Operators read a valve's state from five lights on its control box. The LEDs sit on the edge of a circuit board inside, one above the other, 13 mm apart. Design the piece that brings their light out through the box's cap.

The cap has a flat panel, 34 mm wide at its foot and 31 at its top, that leans inward toward the top. Measured from the LEDs' edge of the board, its outer face stands 11.8 mm off at the lowest LED and 9.4 at the highest. The cap's wall is 3 to 4 mm thick in front of the LEDs and may be recessed and pierced to suit you. You have 30 x 72 mm on the panel, centred on the middle LED.

Keep at least 1 mm clear of the LEDs, because the cap is put on by hand. Each light must be told from its neighbours. The box is hosed down and must stay tight to IP67, and nothing should stand out from the panel. We need 1,800 pieces a year.

Five lights have to leave a box that is hosed down. One clear piece closes all five holes with a single glued joint, where five lenses would need five. It is moulded in acrylic, which is clear enough to guide light; both halves of the mould are polished, one for a clear face, the other because the pipes only guide light if their flanks are smooth.

The pane is 26 x 66 mm and 1.2 thick, and lies flush in a recess of the panel.

Behind it stand five light pipes, 13 mm apart and 4 mm across at the face. They pass through separate holes in the dark cap, which keeps each light apart from the next. As the panel leans and the board doesn't, their lengths differ: 10.5 mm at the lowest LED, 8.1 at the highest, measured from the face. Each then ends 1.3 mm before its LED, so the cap can go on without touching them.

Pipes and edges taper by 4°, which lets the long pins leave the mould without scoring.

CAD program (FreeCAD, mm):

```python
"""LED window.

The origin is the middle of the pane's outer face, at the middle LED. z points out of the panel and y up along it,
so the light pipes reach down from z = 0, the longest at the lowest y.
Names that end in _Z are heights in the whole valve, those that end in _R distances from its axis.
"""

from math import pi, radians, tan
import FreeCAD as App
import Part
from FreeCAD import Vector

DRAFT = 1  # degrees, on mouldings
CAP_Z = 807
PANEL_R = 67.1
PANEL_TOP_R = 63
PANEL_TOP_Z = 896.5
LEDS, LED_Z, LED_PITCH, LED_D, LED_GAP = 5, 831, 13, 4, 1.5  # 1.3 of the gap is left, as the board stands beside the axis and its edge 54.2 out, not BOARD_R + BOARD_W
PANEL_LEAN = (PANEL_R - PANEL_TOP_R) / (PANEL_TOP_Z - CAP_Z)
PANE_W = 26
PANE_H = 66
PANE_T = 1.2
PANE_DRAFT = 4
BOARD_R = 12
BOARD_W = 42


def boss(d, length, draft=DRAFT):
    """A cone that is d across at z = 0 and reaches down from there; it widens with a positive draft and narrows with a negative one."""
    return Part.makeCone(d / 2, d / 2 + length * tan(radians(draft)), length, Vector(0, 0, 0), Vector(0, 0, -1))


def cored_hole(d, depth, draft=DRAFT / 2):
    """A cone that narrows downward; here it is a light pipe, not a hole."""
    return boss(d, depth, -draft)


def panel_r(z):
    return PANEL_R - PANEL_LEAN * (z - CAP_Z)


def rounded_rectangle(w, h, r, z):
    x, y = w / 2 - r, h / 2 - r
    arcs = []
    for k, (cx, cy) in enumerate([(x, y), (-x, y), (-x, -y), (x, -y)]):
        circle = Part.Circle(Vector(cx, cy, z), Vector(0, 0, 1), r)
        arcs.append(Part.ArcOfCircle(circle, k * pi / 2, (k + 1) * pi / 2))
    edges = []
    for k, arc in enumerate(arcs):
        edges.append(arc.toShape())
        edges.append(Part.LineSegment(arc.EndPoint, arcs[(k + 1) % 4].StartPoint).toShape())
    return Part.Wire(edges)


play = 0

inset = PANE_T * tan(radians(PANE_DRAFT))
pane = Part.makeLoft([
    rounded_rectangle(PANE_W + play - 2 * inset, PANE_H + play - 2 * inset, 2 - inset, -PANE_T),
    rounded_rectangle(PANE_W + play, PANE_H + play, 2, 0),
], True, True)

pins = []
for k in range(LEDS):
    pin = cored_hole(LED_D + play, panel_r(LED_Z + k * LED_PITCH) - BOARD_R - BOARD_W - LED_GAP, PANE_DRAFT)
    pins.append(pin.translated(Vector(0, (k - (LEDS - 1) / 2) * LED_PITCH, 0)))

result = pane.multiFuse(pins).removeSplitter()
Part.show(result)
```
